At the end of a robot arm, a standard tool flange must be fixed to the last joint's output, but the two screw patterns don't match. The adapter goes between them. 150 a year.

Datum: the output's face; distances run toward the tool.

- Output: disc 65.92 across, eight M4 threads on a 58 circle, first at 22.5°; one 3 mm dowel at 0°, 28 from the axis, standing 6 high.
- Tool flange: back face at 10, 63 across, with a spigot 47.96 across and 2 long; M3 × 12 screws on a 55 circle at multiples of 45° except 0°, reaching 6 past its face; one 3 mm dowel at 0°, 28 from the axis, standing 3.5 out.
- Cables pass through the middle.
- The joint's housing ends 3 behind the datum. A lip seal there, 83 across, should be shielded from chips.
- Load: 60 Nm in any direction; coolant splash.

Eight M4 and seven M3 screws have to share nearly the same circle. Set 22.5° apart they alternate, and 5.6 mm of metal stays between counterbore and thread. The eighth gap holds the dowels: one reamed hole takes 6 mm of pin from behind and 3.5 from the front, 9.5 of its 10 mm. Tool and joint thus share one zero.

At 60 Nm of twist each M4 carries 60 / (0.029 × 8) = 260 N, and each M3 60 / (0.0275 × 7) = 310 N. An M3 of class 8.8 clamps with about 2200 N, so friction holds 0.15 × 2200 = 330 N: just enough, with the dowel behind it. 60 Nm of tilt pulls an M3 with 650 N at most, well under its clamping force. With 6 mm of thread, aluminium 6061 is enough. The piece is turned from hollow bar, drilled, tapped and anodised against coolant.

The M4 heads sink 4.5 mm, below the face on which the tool flange sits. Their counterbores reach 33 mm from the axis, though, and the flange covers only 31.5. Left open, they would let coolant in through eight gaps up to 1.5 mm wide, with only 0.6 mm of unsealed metal between it and the cables. So they are filled flush with oil-proof silicone, and the face is then wiped clean, since its friction carries the twist. Once the flange is screwed on, a bead of silicone round its edge closes the joint. To take the adapter off, the silicone is first picked out of the screws' sockets. A recess of 66 mm, 2 deep, centres the piece on the output, and the 48 bore centres the flange and passes the cables.

The outside is 82 mm, larger than either neighbour needs. It covers the lip seal to within 0.5 mm of its rim, with 1 mm of gap to the housing.

The model, in CadQuery:

```python
"""Flange adapter. z points toward the tool; z = 0 is the tool flange's front face, so the output's face, the brief's datum, is at z = -20."""

import cadquery as cq

CLEARANCE = {2.5: 2.9, 3: 3.4, 4: 4.5, 5: 5.5, 6: 6.6, 8: 9, 10: 11}
LEAD_IN = 0.4
SLIP = 0.04
PILOT = 2

SENSOR_D = 66
LINK = (58, 8, 4, 12)  # screw circles are (diameter, count, thread, screw length)
LINK_HOLE = 48
DOWEL = (3, 12)  # diameter, length

ADAPTER_D, ADAPTER_T = 82, 10
FLANGE_T = 10

adapter = (
    cq.Workplane("XY", origin=(0, 0, -FLANGE_T))
    .circle(ADAPTER_D / 2)
    .extrude(-ADAPTER_T - PILOT)
    .faces("<Z").workplane(origin=(0, 0, 0))
    .hole(SENSOR_D, PILOT)
    .faces(">Z").workplane(origin=(0, 0, 0))
    .hole(LINK_HOLE)
)

# Every edge but the inner corner of the pilot recess
adapter = (
    adapter.edges("%CIRCLE")
    .filter(lambda e: abs(e.radius() - SENSOR_D / 2) > 0.01 or e.Center().z < -FLANGE_T - ADAPTER_T - PILOT / 2)
    .chamfer(LEAD_IN)
)

# The counterbores reach past the tool flange's edge, so they are filled flush with silicone before it goes on
adapter = (
    adapter.faces(">Z").workplane(origin=(0, 0, 0))
    .polarArray(LINK[0] / 2, 180 / LINK[1], 360, LINK[1])
    .cboreHole(CLEARANCE[4], 8, 4.5)
)

# The tool flange's screws, with its dowel in the eighth place
adapter = (
    adapter.faces(">Z").workplane(origin=(0, 0, 0))
    .polarArray(55 / 2, 45, 270, 7)
    .hole(3)
    .faces(">Z").workplane(origin=(0, 0, 0))
    .pushPoints([((LINK[0] - 2) / 2, 0)])
    .hole(DOWEL[0] + SLIP)
)

result = adapter
```
